- Ties a sensor mast to the front of a cart's deck frame; 200 needed yearly.
- Datum: cart's middle, y ahead; z = 0 is the underside of the frame's front cross tube.
- That tube is 25 mm square, centred on y = 275. Posts of 25 mm square stand under it at x = ±175.
- The mast's foot plate lies at z = 0, 232 mm wide, from y = 312 forward. Four M8 screws come from above at (±60, 328) and (±104, 368); nobody can hold a nut below.
- Cables drop through at (0, 362) in a bushing of Ø32 that reaches 7 mm below z = 0.
- The cover is lowered over the front; its inner edge is an arc of radius 420 about (0, −20).
- A pull on the mast's head gives 164 Nm, fore and aft.

The mast stands ahead of the frame, so this plate is a bracket that bends about the cross tube. I cut it by laser from 6 mm S355.

At the root it fills the whole 325 mm between the posts and is welded to both and to the tube. From there it tapers to 232 mm, the width of the mast's foot. The weakest full-moment section runs through the rear pair of screw holes: about 258 mm of metal, or 1,550 mm³, and 106 MPa. That leaves reserve for rougher handling.

The front edge follows an arc of radius 416, so the cover passes with 4 mm to spare. The screw holes are 10.5 mm, for the collars of M8 weld nuts on the underside; the mast can then be bolted down from above alone. A 38 mm hole leaves 3 mm round the cable bushing.

The model, in CadQuery:

```python
"""Mast seat."""

from math import sqrt
import cadquery as cq

LENGTH = 840
END_R = 440
END_CENTRE = LENGTH / 2 - END_R
CASTER_X = 175
CASTER_Y = 275
TUBE = 25
SEAT_T = 6
SEAT_INSET = 24
WELD_NUT_HOLE = 10.5  # for the collar of DIN 929 M8
MAST_Y = 340
MAST_DEPTH = 44
MAST_FOOT_W = 232
MAST_BOLTS = [(60, 328), (-60, 328), (104, 368), (-104, 368)]  # their heads clear the weld round the column
BUSHING_D, BUSHING_Y = 32, MAST_Y + MAST_DEPTH / 2

rear, half = CASTER_Y - TUBE / 2, CASTER_X - TUBE / 2
end_r = END_R - SEAT_INSET
end_y = END_CENTRE + sqrt(end_r**2 - (MAST_FOOT_W / 2) ** 2)  # where the foot's sides meet the end's arc

plate = (
    cq.Workplane("XY")
    .moveTo(-half, rear)
    .lineTo(half, rear)
    .lineTo(half, rear + TUBE)
    .lineTo(MAST_FOOT_W / 2, 370)
    .lineTo(MAST_FOOT_W / 2, end_y)
    .threePointArc((0, END_CENTRE + end_r), (-MAST_FOOT_W / 2, end_y))
    .lineTo(-MAST_FOOT_W / 2, 370)
    .lineTo(-half, rear + TUBE)
    .close()
    .extrude(-SEAT_T)
)
bushing = cq.Workplane("XY").center(0, BUSHING_Y).circle(BUSHING_D / 2 + 3).extrude(-SEAT_T)
bolts = cq.Workplane("XY").pushPoints(MAST_BOLTS).circle(WELD_NUT_HOLE / 2).extrude(-SEAT_T)

result = plate.cut(bushing).cut(bolts)
```
